This part joins a wrapper's mast to its chassis.

Datum: x from the middle, y rearward from the mast's front face.

- Below: a flat bridge, x ±145, with M12 nuts at x ±106, y 2 and 142. Tyre tops turn 12 mm below the bridge's top, at x ±200-270.
- Above: the mast, a 3 mm steel channel, x ±75, y 0-170, its front corners bevelled by 20 mm. Its two rails, at y 170-220 within x ±75, run on down past the bridge.
- Also standing on it: brace tubes of 20 mm at x ±215, y -15; covers (M6) at x ±219, y 35 and 170; an electrics plate (M6) at x ±95, y -22; a charger (M4) at x -166, y 9 and 183; an earth screw (M6) at x -108, y 60.
- A carriage passes at y 224; leave 25 mm.
- Moments: 650 N m rearward, 235 N m sideways.
- 300 a year.

One flat plate can take all these neighbours, so the foot is laser-cut from 8 mm S235 and welded to the mast.

The bolts stand outside the mast's walls, which bends the plate. The front ones, which a rearward tilt pulls, are 31 mm out and 18 mm ahead of the bevel's end, so 36 mm from the nearest wall. Rearward tilt gives 650 N m / 0.14 m / 2 = 2.3 kN per bolt, and sideways pull adds 0.55 kN. Over some 80 mm of plate that makes 2.85 kN x 36 mm / 853 mm³ = 120 MPa, about half of the steel's yield. The same 8 mm gives M6 and M4 threads enough depth, so no nuts are needed below. They are tapped after welding, clear of heat and spatter.

The plate is 550 mm wide, to reach under the braces and covers. Its rear edge ends at y 196, 28 mm from the carriage. A notch of 152 mm is there for the rails. They measure 150 mm over their outer faces, so a notch of 150 mm would leave no gap, and a mast that is welded slightly wide wouldn't go in; 152 mm leaves 1 mm on each side.

CAD program (FreeCAD, mm):

```python
"""Mast foot. Here the mast's front face lies at y = 620, and the plate's underside at z = 0."""

import FreeCAD as App
import Part
from FreeCAD import Vector

HEAVY = 8
CLEAR = {3: 3.4, 4: 4.5, 5: 5.5, 6: 6.6, 8: 9, 10: 11, 12: 13.5}  # clearance holes
TAIL_X = 205
TAIL_Y1 = 814
TAIL_SCREWS = [(TAIL_X + 14, y) for y in (655, 790)]
MAST_X = 75
MAST_Y1 = 790
RAIL_GAP = 1  # on each side, for a mast that is welded slightly wide
FOOT_PLATE_X = 275
FOOT_PLATE_Y0 = 585
MAST_BOLTS = [(sx * 106, y) for sx in (-1, 1) for y in (622, 762)]
TRAY_SCREWS = [(x, 598) for x in (-95, 95)]
UNIT_EAR = 7
CHARGER, CHARGER_AT, EARTH_AT = (160, 62, 105, 5), (-166, 716), (-108, 680)
SIDES = (-1, 1)


def holes(shape, points, d):
    """Drills right through the plate."""
    return shape.cut([Part.makeCylinder(d / 2, HEAVY + 2, Vector(x, y, -1)) for x, y in points])


def fillet_corners(shape, x, y, radius):
    """Rounds the plate's upright edges at (-x, y) and (x, y)."""
    edges = [
        e for e in shape.Edges
        if abs(e.CenterOfMass.z - HEAVY / 2) < 0.01
        and abs(abs(e.CenterOfMass.x) - x) < 0.01
        and abs(e.CenterOfMass.y - y) < 0.01
    ]
    return shape.makeFillet(radius, edges)


def charger_screws():
    return [(CHARGER_AT[0], CHARGER_AT[1] + s * (CHARGER[0] / 2 + UNIT_EAR)) for s in SIDES]


x, y1, notch = FOOT_PLATE_X, TAIL_Y1 + 2, MAST_X + RAIL_GAP
corners = [(-x, FOOT_PLATE_Y0), (x, FOOT_PLATE_Y0), (x, y1), (notch, y1), (notch, MAST_Y1), (-notch, MAST_Y1), (-notch, y1), (-x, y1)]
outline = Part.makePolygon([Vector(*c, 0) for c in corners + corners[:1]])
foot = Part.Face(outline).extrude(Vector(0, 0, HEAVY))
foot = fillet_corners(foot, x, FOOT_PLATE_Y0, 20)
foot = fillet_corners(foot, x, y1, 60)
foot = holes(foot, MAST_BOLTS, CLEAR[12])
foot = holes(foot, [(s * x, y) for s in SIDES for x, y in TAIL_SCREWS] + TRAY_SCREWS + [EARTH_AT], 6)
foot = holes(foot, charger_screws(), 4)

result = foot
Part.show(result)
```
